Design the upper arm of a bench-mounted prosthesis. Datum: arm axis at the wall's outer face; x into the wall, y back, z up.

Root: a flange ends at x = −8, with a 34 mm boss 3 mm long and a 25 mm wire hole. M6 bolts at y, z = ±30 reach x = −21. Tabs fill each side beyond y = ±32, over x −25 to −8, z −23 to 5, and x −25 to −13, z 5 to 22; an M3 screw holds each at x = −19, z = 12.

Elbow end: a fork starts at x = −219, its outline 70 wide, z −44 to 56, cut off flat at z = 42. Its 22 mm spigot lies 3.2 mm inside that outline; M4 side screws at x = −210, z = −22.

An actuator lies on top: 6 mm bolt at x = −58, z = 36, tail 18 wide, body 40 wide with its motor hanging below, ±300 N. Its lead leaves in front, near x = −87, z = −30.

Root moment 36 N m. Indoors, two a year.

At two a year I print it in PLA, standing on its root. Bending then pulls the layers apart, so I check that. Counting only two 3 mm sides, 90 mm deep and weakened by the lead's window, 36 N m gives under 6 MPa, which is low for PLA.

The root is solid for 20 mm. It holds 8 mm holes, 15 deep, for M6 inserts, the boss's seat, the wire hole and the tabs' recesses. Beyond it the arm is hollow and tapers to the fork's outline.

The top is open in a 43 mm slot, so the actuator drops in from above with its motor inside. Its tail sits in an 18.6 mm slot in a solid block. The bolt bears on 33 mm of plastic: 300 / (6 × 33) = 1.5 MPa.

A 23 mm socket takes the fork's spigot with 0.2 mm of play a side. The lead's window flares outward.

CAD program (build123d, mm):

```python
"""Upper arm shell."""

import functools
import math
from bisect import bisect
from itertools import accumulate
from build123d import *

M4_CLEAR = 4.5
PUSH, SLIDE = 0.2, 0.3  # play a side between prints
INSERT_HOLES = {3: 4, 4: 5.6, 6: 8}  # for heat-set inserts, by thread
PLATE_T = 8
SHOULDER_BOLTS = [(y, z) for y in (-30, 30) for z in (-30, 30)]  # M6 on a 60 mm square
ROOT_HOLE, ROOT_PILOT, ROOT_WALL = 25, 34, 20
SEAM_X = -219
SPIGOT_L = 22
SHELL_WALL = 3
SEAM_ROW = (SEAM_X, -35, 35, -44, 56, 3.2)
SHELL_ROWS = (SEAM_ROW, (-174, -37, 37, -52, 58, 3.2), (-102, -40, 40, -60, 60, 3.2), (-65, -42, 42, -62, 60, 3.2), (-PLATE_T, -43, 43, -62, 59, 3.2))
STEP_X, RIM_Z, SEAM_RIM_Z, DECK_SLOT = -65, 45, 42, 43
VENT = ((-117, -29), (-60, -19), (-62, -40), (-108, -41))  # the window that the actuator's lead leaves by
VENT_SCOOP = ((-128, -29), (-46, -6), (-58, -46), (-112, -46))
TAB_SIDE = ((-25, -23), (-PLATE_T, -23), (-PLATE_T, 5), (-13, 5), (-13, 22), (-25, 22))
TAB_Y = 32
TAB_SCREW = (-19, 12)
SEAM_SCREW = (-210, -22)
SEAM_SEAT = 32.5
TAIL_PIN, TAIL_SEAT, TAIL_NUT = (-58, 36), 28, 24
ADD = Mode.ADD
CUT = Mode.SUBTRACT
UPRIGHT = (Align.CENTER, Align.CENTER, Align.MIN)
X = Vector(1, 0, 0)
Y = Vector(0, 1, 0)
SIDE = Plane.XZ  # an outline in x and z; its normal is -y


def polar(r, angle):
    return r * math.cos(math.radians(angle)), r * math.sin(math.radians(angle))


def rod(at, along, d, length, mode=ADD):
    with Locations(Plane(at, z_dir=along)):
        Cylinder(d / 2, length, align=UPRIGHT, mode=mode)


def bore(at, along, d, depth, lead=0.0):
    """A round hole, with a lead-in or countersink of that width."""
    rod(at, along, d, depth, CUT)
    if lead:
        with Locations(Plane(at, z_dir=along)):
            Cone(d / 2 + lead, d / 2, lead, align=UPRIGHT, mode=CUT)


def slab(x, y, z, mode=ADD):
    with Locations((sum(x) / 2, sum(y) / 2, sum(z) / 2)):
        Box(abs(x[1] - x[0]), abs(y[1] - y[0]), abs(z[1] - z[0]), mode=mode)


def both(half):
    return -half, half


def outline(plane, points, r=0):
    with BuildSketch(plane) as sketch:
        Polygon(*points, align=None)
        if r:
            fillet(sketch.vertices(), r)
    return sketch.sketch


def prism(plane, points, span, mode=ADD, r=0):
    """An outline on a plane, drawn out between two heights above it."""
    extrude(outline(plane.offset(min(span)), points, r), abs(span[1] - span[0]), dir=plane.z_dir, mode=mode)


def hexagon(across_flats, at=(0, 0), turn=0):
    return [(at[0] + x, at[1] + y) for x, y in (polar(across_flats / math.sqrt(3), turn + 60 * k) for k in range(6))]


def section(x, y0, y1, z0, z1, n):
    """A rounded outline across x. n: 2 is an ellipse, 6 nearly square."""
    y, z, edges = (y0 + y1) / 2, (z0 + z1) / 2, []
    for high in (z1 - z, z0 - z):
        turns = [k * math.pi / 400 for k in range(401)]
        fine = [Vector(x, y + (y1 - y) * math.copysign(abs(math.cos(t)) ** (2 / n), math.cos(t)), z + high * (math.sin(t) ** (2 / n) if 0 < k < 400 else 0)) for k, t in enumerate(turns)]
        run = [0, *accumulate((b - a).length for a, b in zip(fine, fine[1:]))]
        spots = [(bisect(run, s := run[-1] * k / 12) - 1, s) for k in range(1, 12)]
        points = [fine[0], *(fine[i] + (fine[i + 1] - fine[i]) * ((s - run[i]) / (run[i + 1] - run[i])) for i, s in spots), fine[-1]]
        ways = [Vector(0, 0, math.copysign(run[-1] / 12, way * high)) for way in (1, -1)]
        edges.append(Edge.make_spline(points, ways, parameters=list(range(13)), scale=False))
    return Wire(edges)


def even(rows, count):
    """Rows at even steps, on curves that pass through the given ones and never overshoot them."""
    steps = [math.hypot(b[0] - a[0], max(abs(v - u) for u, v in zip(a[1:5], b[1:5]))) for a, b in zip(rows, rows[1:])]
    rates = [[(v - u) / h for u, v in zip(a, b)] for a, b, h in zip(rows, rows[1:], steps)]
    slopes = [rates[0], *([2 * p * q / (p + q) if p * q > 0 else 0 for p, q in zip(a, b)] for a, b in zip(rates, rates[1:])), rates[-1]]
    out = []
    for i in range(count):
        s, k = i * sum(steps) / (count - 1), 0
        while k < len(steps) - 1 and s > steps[k]:
            s, k = s - steps[k], k + 1
        t, h = s / steps[k], steps[k]
        out.append([(1 + 2 * t) * (1 - t) ** 2 * a + t * (1 - t) ** 2 * h * p + t * t * (3 - 2 * t) * b + t * t * (t - 1) * h * q for a, b, p, q in zip(rows[k], rows[k + 1], slopes[k], slopes[k + 1])])
    return out


def inset(row, wall, x=None):
    return (row[0] if x is None else x, row[1] + wall, row[2] - wall, row[3] + wall, row[4] - wall, row[5])


def body(rows, at=Plane.XY, count=10):
    """A smooth solid through rows (x, y0, y1, z0, z1, n)."""
    return Solid.make_loft([at * section(*r) for r in (even(rows, count) if len(rows) > 2 else rows)])


@functools.cache
def shell_body():
    return body(SHELL_ROWS)


def seam_prism(wall, x0, x1):
    return body((inset(SEAM_ROW, wall, x0), inset(SEAM_ROW, wall, x1)))


root, socket = -PLATE_T - ROOT_WALL, SEAM_X + SPIGOT_L + 1
with BuildPart() as room:
    add(body([inset(SEAM_ROW, SHELL_WALL + 1, socket - 1), *(inset(r, SHELL_WALL) for r in SHELL_ROWS[1:-1]), inset(SHELL_ROWS[-1], SHELL_WALL, root)]))
    add(seam_prism(SHELL_WALL, SEAM_X - 1, socket))
    prism(SIDE, [(0, 24), (STEP_X, 24), (STEP_X, RIM_Z - SHELL_WALL), (SEAM_X - 2, SEAM_RIM_Z - SHELL_WALL), (SEAM_X - 2, 70), (0, 70)], both(50), CUT)
with BuildPart() as part:
    add(shell_body())
    add(room.part, mode=CUT)
    prism(SIDE, [(STEP_X, RIM_Z), (STEP_X, 70), (SEAM_X - 1, 70), (SEAM_X - 1, SEAM_RIM_Z)], both(50), CUT)
    slab((SEAM_X - 1, STEP_X), both(DECK_SLOT / 2), (30, 70), CUT)
    # seat of the actuator's tail
    slab((STEP_X - 1, TAIL_PIN[0] + 12), both(9 + SLIDE), (20, TAIL_PIN[1] + 12), CUT)
    bore((TAIL_PIN[0], -50, TAIL_PIN[1]), Y, 6.3, 100)
    bore((TAIL_PIN[0], -TAIL_SEAT, TAIL_PIN[1]), -Y, 10.5, 20)
    prism(SIDE, hexagon(10.3, TAIL_PIN, 30), (-TAIL_NUT, -50), CUT)
    loft([outline(SIDE.offset(31), VENT, 2), outline(SIDE.offset(44), VENT_SCOOP, 2)], ruled=True, mode=CUT)
    prism(SIDE, VENT, (20, 31), CUT, 2)
    # root
    bore((-PLATE_T, 0, 0), -X, ROOT_HOLE, ROOT_WALL + 1)
    bore((-PLATE_T, 0, 0), -X, ROOT_PILOT + 2 * PUSH, 3.5, 0.5)
    for y, z in SHOULDER_BOLTS:
        bore((-PLATE_T, y, z), -X, INSERT_HOLES[6], 15, 0.4)
    for side in (-1, 1):
        prism(SIDE, [(x + (1 if x == -PLATE_T else 0), z) for x, z in TAB_SIDE], (side * TAB_Y, side * 50), CUT)
        bore((TAB_SCREW[0], side * TAB_Y, TAB_SCREW[1]), -side * Y, INSERT_HOLES[3], 8, 0.3)
        bore((SEAM_SCREW[0], side * 20, SEAM_SCREW[1]), side * Y, M4_CLEAR, 20)
        bore((SEAM_SCREW[0], side * SEAM_SEAT, SEAM_SCREW[1]), side * Y, 10, 10)

result = part.part
```
